The upper and lower skins of a small aircraft's tail panel, each 0.5 mm plastic, meet in a seam along the leading edge, and something straight behind that seam must join them and keep the edge from denting. It lies between two end ribs whose facing sides are 969 mm apart, with the edge swept 2.1 degrees from square to them, and crosses intermediate ribs up to 210 mm apart, which can be notched to suit; the nose's inside radius is about 7 mm at the narrow end. A hand may press on the edge with 20 N between ribs, mass at the tail counts, and 80 are needed a year.

A round rod fits a rounded nose at any angle, so it needs no shaping along the taper. I saw it from 6 mm spruce dowel, which is light, stiff along the grain and takes glue well. Both skins bond to its front, on either side of the seam.

The hand load sets the diameter. With 20 N in the middle of a 210 mm bay, the moment is 1,050 N mm. On 6 mm dowel, with a section modulus of 21 mm³, that is 50 MPa, which straight-grained spruce bears. On 4 mm dowel it would be 167 MPa, and the rod would break.

The length is 968 mm, cut square. That leaves a little play at the end ribs, so the rod drops into the rib notches from the front before the skins close.

The part in CadQuery (millimetres):

```python
"""Tail nose spar."""

import math
import cadquery as cq

TAIL_SKIN = 0.5
FILL = 0.19
PLY = 4
TAIL_Y, TAIL_CHORD, TAIL_EDGE = (-1022, -45), (188, 243), (-19, 0)
TAIL_RIBS = (-1020, -47)
TAIL_NOSE_D = 6


def between(ys, values, y):
    """Value at y, on the line between the two ends."""
    (y0, y1), (v0, v1) = ys, values
    return v0 + (v1 - v0) * (y - y0) / (y1 - y0)


def chord_at(y):
    return between(TAIL_Y, TAIL_CHORD, y)


def edge_at(y):
    return between(TAIL_Y, TAIL_EDGE, y)


def nose_at(y):
    """On the axis of the dowel to which both skins are bonded at their seam."""
    return cq.Vector(edge_at(y) - chord_at(y) + TAIL_SKIN + FILL + TAIL_NOSE_D / 2, y, 0)


def nose_ends():
    """Between the ribs that close a panel."""
    start, end = TAIL_RIBS[0] + PLY / 2, TAIL_RIBS[1] - PLY / 2
    return nose_at(start + 0.5), nose_at(end - 0.5)


def nose_length():
    start, end = nose_ends()
    return math.floor((end - start).Length)


result = cq.Workplane("XY").circle(TAIL_NOSE_D / 2).extrude(nose_length())
```
